The end cover of a robot joint is held down by a separate ring, which people see and touch. The housing's end face is height 0.

- Housing: Ø80, with a recess of Ø77, 3 deep. Four M3 threads open in the recess floor on a 72 circle at 45°.
- Cover: its flange, Ø76.6, has its top at height 0 and rests on soft foam. Four notches 5.6 wide, centred on the screws, are open to the outside. Its crown is Ø60.8 and rises to 4.2.
- The foam must be squeezed by the same amount however hard the screws are drawn.
- Screws: M3 × 10 button heads, 5.7 across, which should be sunk.
- No sharp edge or step toward the housing's outside that would catch a sleeve.
- 4,500 a year, indoors, with splashes.

To make the squeeze independent of the screws, the ring needs a hard stop. Four lugs, 3 mm long, go down through the cover's notches and land on the recess floor. The screws then clamp plastic against metal, while the ring's flat underside holds the flange at height 0. This stop is only as hard as its plastic. Each lug bears on 11 mm², so the screws are drawn to 0.1 N m only, which gives about 170 N, or 15 MPa. From about 0.3 N m the lugs would yield and the squeeze would no longer be sure, and an M3 is usually drawn to about 1 N m. As drawn, the ring therefore misses the need for the same squeeze however hard the screws are drawn. A steel bush must take the place of each lug: Ø4.6 with a 3.2 bore, 4 mm long, through the ring from the screw head to the recess floor. At 1 N m it carries about 1,670 N on 8.6 mm², or 195 MPa, which steel bears, and the head still overlaps the ring by 0.55 mm all round to hold it down. Until that is changed, the assembly drawing must state the 0.1 N m.

I mould it in PC-ABS. The lugs are 5.2 mm wide, with 0.2 mm of play on each side in the notches, and their screw slots are open to the outside.

The ring is 9.5 mm broad and as wide as the housing. Its top slopes in a curve from 1.3 mm at the outer edge to 4.2 mm at the crown, so nothing catches. The screw heads sink into Ø6.2 wells, with 1 mm of ring and the lug under them.

Solid, the thick inner side would show sink marks. Pockets 1.6 mm deep and 3.2 mm wide from below leave about 2 mm of roof, and stop short of the wells.

CAD program (OpenSCAD, mm):

```openscad
// Small cap ring.

$fn = 192;

RING_WIDTH = 9.5;
RING_EDGE = 1.3;
RING_CROWN = 3;
RING_HEIGHT = 4.2;
RING_WALL = 1.6;
RING_POCKET = 3.2;
CAP_SCREW_INSET = 4;
CAP_SCREW_ANGLE = 45;
CAP_SCREW_SEAT = 1;
CAP_SCREW_WELL = 6.2;
CAP_RIM = 1.5;
CAP_RECESS = 3;
CAP_PLAY = 0.2;
LUG_WIDTH = 5.2;
LUG_HOLE = 3.2;

r = 40;                 // housing
cap_screw_r = r - CAP_SCREW_INSET;
inner = r - RING_WIDTH;
eps = 0.01;

// Centre of the circle through three points
function arc_center(a, b, c) =
    let (d = 2 * (a.x * (b.y - c.y) + b.x * (c.y - a.y) + c.x * (a.y - b.y)))
    [(a * a * (b.y - c.y) + b * b * (c.y - a.y) + c * c * (a.y - b.y)) / d,
     (a * a * (c.x - b.x) + b * b * (a.x - c.x) + c * c * (b.x - a.x)) / d];

// Arc from a through b to c
function arc(a, b, c, steps = 32) =
    let (m = arc_center(a, b, c),
         radius = norm(a - m),
         start = atan2(a.y - m.y, a.x - m.x),
         end = atan2(c.y - m.y, c.x - m.x))
    [for (i = [0:steps])
        let (t = start + (end - start) * i / steps)
        m + radius * [cos(t), sin(t)]];

module cap_spots() {
    for (k = [0:3])
        rotate(CAP_SCREW_ANGLE + k * 90)
            translate([cap_screw_r, 0])
                children();
}

// Core the ring out between its screws
module ring_pockets() {
    pocket_r = inner + RING_WALL;
    difference() {
        circle(pocket_r + RING_POCKET);
        circle(pocket_r);
        cap_spots() circle(CAP_SCREW_WELL / 2 + RING_WALL);
    }
}

// Four lugs, slotted from the screw outward
module lugs() {
    intersection() {
        cap_spots()
            difference() {
                hull() {
                    circle(d = LUG_WIDTH);
                    translate([2 * CAP_SCREW_INSET, 0]) circle(d = LUG_WIDTH);
                }
                translate([0, -LUG_HOLE / 2])
                    square([3 * CAP_SCREW_INSET, LUG_HOLE]);
            }
        circle(r - CAP_RIM - CAP_PLAY);
    }
}

difference() {
    union() {
        rotate_extrude()
            polygon(concat(
                [[inner + 0.1, 0], [r, 0]],
                arc([r, RING_EDGE], [cap_screw_r, RING_CROWN], [inner, RING_HEIGHT])
            ));
        translate([0, 0, -CAP_RECESS])
            linear_extrude(CAP_RECESS + eps) lugs();
    }
    translate([0, 0, -eps])
        linear_extrude(RING_WALL + eps) ring_pockets();
    cap_spots() {
        translate([0, 0, CAP_SCREW_SEAT])
            cylinder(d = CAP_SCREW_WELL, h = RING_HEIGHT);
        translate([0, 0, -CAP_RECESS - eps])
            cylinder(d = LUG_HOLE, h = CAP_RECESS + RING_HEIGHT);
    }
}
```
